The base of a robot arm stands on a bench and carries a plate with the shoulder drive. Datum: shoulder axis at the bench face; x sideways, y to the rear, z up; mm.
- Bench: M8 at x ±72, y -24 and 96; 8 mm pins, 9 high, at (70, -50) and (-70, 112).
- Plate on z 187: 120 wide from y -58 to 118, then 96 wide to y 152. M5 at x ±53, y -38, 40 and 106; 10 mm dowels, 15 deep, at (-40, -49) and (42, 113).
- A 60 mm square motor hangs inside to z 69, from an 88 mm round flange under the plate.
- The arm's cables rise from the rear panel through a gland of 29 mm bore in the plate at (0, 116).
- Front panel on y -58: M4 at x ±51, z 22 and 181. Rear panel on y 152: M4 at x ±41, z 45 and 177. An 80 mm tray leaves by the front, a 64 mm plate by the rear.
- A crash twists it with 1,300 N m about z; nothing may shift.
- Dry indoors; 200 a year.

A closed box resists twisting best, and this one needs openings on three sides, so I cast it round a core. At 200 a year a sand pattern pays and a pressure die does not. A356 is treated to T6 before milling, because the dowel holes are loaded hard.

The side walls are 7 mm. Front and rear are about 12 mm, enough for blind M4 threads. The windows are 90 and 68 mm wide, so tray and plug plate pass.

The top rim is 13 mm wide at the sides and leaves a 94 mm opening for the motor's flange. At the front corners it is 18 mm wide, which leaves 4 mm of metal on both sides of the dowel hole there. The dowels, 182 mm apart, take 7.1 kN each: 48 MPa over 10 x 15 mm.

The foot is 166 x 188 mm and 13 mm thick, and carries the bolts outside the walls. A relief 60 mm wide under it leaves two strips to stand on.

The model, in CadQuery:

```python
"""Pedestal."""

import math
import cadquery as cq

PITCH = {3: 0.5, 4: 0.7, 5: 0.8, 6: 1, 8: 1.25}
TAP_DRILL = {3: 2.5, 4: 3.3, 5: 4.2, 6: 5, 8: 6.8}
CLEARANCE = {3: 3.4, 4: 4.5, 5: 5.5, 6: 6.6, 8: 9}
DRILL_POINT = 140
LEAD_IN = 0.5
EDGE_BREAK = 0.5  # chamfer of the cut edges that a hand meets
DOWEL_D = 10
DOWEL_IN = 15
DOWEL_ROOM = 1.5
DOWEL_PRESS = 0.02
DRAFT = 1
STOCK = 2


def tan(angle):
    return math.tan(math.radians(angle))


def grid(xs, ys):
    return [(x, y) for x in xs for y in ys]


def both(size):
    return -size, size


FOOT_W, FOOT_FRONT, FOOT_REAR, FOOT_T, FOOT_R = 166, -64, 124, 13, 3
RELIEF_W, RELIEF_DEPTH = 60, 3
FOOT_HOLES = grid(both(72), (-24, 96))
FOOT_DOWELS, FOOT_DOWEL_D, FOOT_DOWEL_DEPTH = [(70, -50), (-70, 112)], 8, 10
BODY_W, BODY_FRONT, BODY_REAR, BODY_H = 120, -58, 118, 187
BODY_FOOT_W = 126
PLINTH, PLINTH_REAR, PLINTH_H = 1, 120, 6  # what the cutter leaves where it faces the bolt seats
BOX_W, BOX_REAR, BOX_BOTTOM = 96, 152, 36  # cable box
SIDE_WALL, END_WALL, FLOOR_T, RIM_T, RIM_W, CAST_R = 7, 12, 11, 20, 13, 5
FRONT_WINDOW, REAR_WINDOW = (90, 20, 165), (68, 50, 172)  # width, sill, lintel
CORE_PRINT, CAST_BLEND = 25, 3
TOP_SCREWS = grid(both(53), (-38, 40, 106))
TOP_DOWELS = [(42, 113), (-40, -49)]  # they hold the crash's twist without the screws' friction
DOWEL_PAD, DOWEL_PAD_GAP = 6, 56  # the front rim is so much wider at its corners, and they stand so far apart
TOP_THREAD, PANEL_THREAD = 10, 8.5
FRONT_SCREWS = grid(both(51), (22, 181))
REAR_SCREWS = grid(both(41), (45, 177))


def turned(*points):
    """A solid of (radius, z) points, revolved about z."""
    return cq.Workplane("XZ").polyline(points).close().revolve(360, (0, 0, 0), (0, 1, 0))


def pilot_depth(m, depth):
    return depth + 3 * PITCH[m]


def drilled_hole(d, depth):
    return turned((0, 0), (d / 2, 0), (d / 2, -depth), (0, -depth - d / 2 / tan(DRILL_POINT / 2)))


def tapped_hole(m, depth):
    """A blind thread and its tap drill, downward from z = 0."""
    thread = cq.Workplane("XY").circle(m / 2).extrude(-depth)
    return drilled_hole(TAP_DRILL[m], pilot_depth(m, depth)).union(thread)


def pilot_bore(d, depth):
    """A flat-bottomed bore with its lead-in, downward from z = 0."""
    return turned((0, 0), (d / 2 + LEAD_IN, 0), (d / 2, -LEAD_IN), (d / 2, -depth), (0, -depth))


def at_points(workplane, points, tool):
    """Copies of a tool at points of a workplane."""
    return workplane.pushPoints(points).eachpoint(lambda loc: tool.val().moved(loc), useLocalCoordinates=True)


def drafted_block(y0, y1, z0, z1, width, edge=0):
    """A block that is drawn both ways from the parting at x = 0; its sizes hold at its two ends."""
    lean = width * tan(DRAFT)
    left, right = (
        cq.Workplane("YZ", origin=(0, (y0 + y1) / 2, (z0 + z1) / 2))
        .rect(y1 - y0 + lean, z1 - z0 + lean)
        .workplane(offset=end)
        .rect(y1 - y0, z1 - z0)
        .loft(ruled=True)
        for end in both(width / 2)
    )
    block = right.union(left)
    if edge:
        block = block.edges().filter(lambda e: abs(e.Center().x) > 1).fillet(edge)
    return block


def tower(y0, y1, z0, z1, wall=0):
    """The pedestal's body, or the room inside its walls; its sides lean in toward the top."""
    half = BODY_W / 2 - wall
    lean = BODY_H * (BODY_FOOT_W - BODY_W) / 2 / (BODY_H - FOOT_T)
    sides = (
        cq.Workplane("XZ")
        .polyline([(-half - lean, 0), (half + lean, 0), (half - lean, 2 * BODY_H), (-half + lean, 2 * BODY_H)])
        .close()
        .extrude(2 * BODY_H, both=True)
    )
    block = drafted_block(y0, y1, z0, z1, FOOT_W).intersect(sides)
    if wall:
        block = block.edges().filter(lambda e: abs(e.Center().x) > 1).fillet(CAST_R)
    return block


def pedestal_outside():
    """The pedestal as cast, with its stock."""
    around_tower = cq.selectors.BoxSelector(
        (-70, BODY_FRONT - 4, FOOT_T + 1.5), (70, BODY_REAR + 2, FOOT_T + 4)
    )
    around_box = cq.selectors.BoxSelector(
        (-BOX_W / 2 - 2, BODY_REAR - 1, BOX_BOTTOM - 1), (BOX_W / 2 + 2, BODY_REAR + 1.5, BODY_H)
    )
    return (
        drafted_block(FOOT_FRONT - STOCK, FOOT_REAR + STOCK, -STOCK, FOOT_T + STOCK, FOOT_W + 2 * STOCK)
        .union(tower(BODY_FRONT - STOCK, BODY_REAR - 0.4, FOOT_T / 2, BODY_H + STOCK))
        .union(drafted_block(BODY_REAR - END_WALL, BOX_REAR + STOCK, BOX_BOTTOM, BODY_H + STOCK, BOX_W))
        .edges(around_tower + around_box)
        .fillet(CAST_BLEND)
    )


def pedestal_core():
    """The room inside, with its three windows and their prints."""
    ceiling = BODY_H - RIM_T
    return (
        tower(BODY_FRONT + END_WALL + 1.5, BODY_REAR - SIDE_WALL - 1.5, FLOOR_T, ceiling, SIDE_WALL)
        .union(drafted_block(BODY_REAR - 2 * RIM_W, BOX_REAR - END_WALL, BOX_BOTTOM + SIDE_WALL + 1, ceiling - 1, BOX_W - 2 * SIDE_WALL, CAST_R))
        .union(drafted_block(BODY_FRONT + END_WALL + DOWEL_PAD, BODY_REAR - RIM_W, ceiling - RIM_T, BODY_H + CORE_PRINT, BODY_W - 2 * RIM_W, CAST_R))
        .union(drafted_block(BODY_FRONT + END_WALL, 0, ceiling - RIM_T + 2, BODY_H + CORE_PRINT - 2, DOWEL_PAD_GAP, CAST_R))
        .union(drafted_block(BODY_REAR - 2 * RIM_W, BOX_REAR - END_WALL - 2, ceiling - RIM_T + 2, BODY_H + CORE_PRINT - 2, BOX_W - 2 * RIM_W - 4, CAST_R))
        .union(drafted_block(BODY_FRONT - CORE_PRINT, BODY_FRONT + 2 * END_WALL, *FRONT_WINDOW[1:], FRONT_WINDOW[0], CAST_R))
        .union(drafted_block(BOX_REAR - 2 * END_WALL, BOX_REAR + CORE_PRINT, *REAR_WINDOW[1:], REAR_WINDOW[0], CAST_R))
    )


# what stays inside the machined faces
machined = (
    cq.Workplane("XY")
    .center(0, (FOOT_FRONT + FOOT_REAR) / 2)
    .rect(FOOT_W, FOOT_REAR - FOOT_FRONT)
    .extrude(FOOT_T)
    .edges("|Z")
    .fillet(FOOT_R)
    .cut(cq.Workplane("XY").box(RELIEF_W, 3 * FOOT_REAR, RELIEF_DEPTH, centered=(True, True, False)))
    .edges("<Z or >Z")
    .chamfer(EDGE_BREAK)
    .union(
        cq.Workplane("XY", origin=(0, BODY_FRONT, FOOT_T))
        .box(BODY_FOOT_W + 2 * PLINTH, PLINTH_REAR - BODY_FRONT, PLINTH_H, centered=(True, False, False))
    )
    .union(
        cq.Workplane("XY", origin=(0, BODY_FRONT, FOOT_T + PLINTH_H))
        .box(FOOT_W, BOX_REAR - BODY_FRONT, BODY_H - FOOT_T - PLINTH_H, centered=(True, False, False))
    )
)

pedestal = pedestal_outside().intersect(machined).cut(pedestal_core())

top = pedestal.faces(">Z").val()
front = cq.selectors.BoxSelector(
    (-BODY_W, BODY_FRONT - 0.1, FOOT_T + PLINTH_H), (BODY_W, BODY_FRONT + 0.1, BODY_H - 0.1)
)
rear = cq.selectors.BoxSelector(
    (-BODY_W, BOX_REAR - 0.1, BOX_BOTTOM + 1), (BODY_W, BOX_REAR + 0.1, BODY_H - 0.1)
)
broken = top.outerWire().Edges() + pedestal.edges(front + rear).vals()
pedestal = pedestal.newObject(broken).chamfer(EDGE_BREAK)

for lean in both(DRAFT):  # the edge under the box rises by the draft to both sides
    pedestal = pedestal.cut(
        cq.Workplane("XY")
        .box(BODY_W, 4 * EDGE_BREAK, EDGE_BREAK * math.sqrt(2))
        .rotate((0, 0, 0), (1, 0, 0), 45)
        .rotate((0, 0, 0), (0, 1, 0), lean)
        .translate((0, BOX_REAR, BOX_BOTTOM - BOX_W / 2 * tan(DRAFT)))
    )

top_plane = cq.Workplane("XY", origin=(0, 0, BODY_H))
front_plane = cq.Workplane("XZ", origin=(0, BODY_FRONT, 0))
rear_plane = cq.Workplane(cq.Plane((0, BOX_REAR, 0), (-1, 0, 0), (0, 1, 0)))
foot_dowel_hole = (
    drilled_hole(FOOT_DOWEL_D, FOOT_DOWEL_DEPTH)
    .union(pilot_bore(FOOT_DOWEL_D, 2 * LEAD_IN))
    .rotate((0, 0, 0), (1, 0, 0), 180)
)
panel_hole = tapped_hole(4, PANEL_THREAD)

pedestal = (
    pedestal
    .cut(cq.Workplane("XY").pushPoints(FOOT_HOLES).circle(CLEARANCE[8] / 2).extrude(FOOT_T))
    .cut(at_points(top_plane, TOP_SCREWS, tapped_hole(5, TOP_THREAD)))
    .cut(at_points(top_plane, TOP_DOWELS, drilled_hole(DOWEL_D - DOWEL_PRESS, DOWEL_IN + DOWEL_ROOM)))
    .cut(at_points(cq.Workplane("XY"), FOOT_DOWELS, foot_dowel_hole))
    .cut(at_points(front_plane, FRONT_SCREWS, panel_hole))
    .cut(at_points(rear_plane, REAR_SCREWS, panel_hole))
)

result = pedestal
```
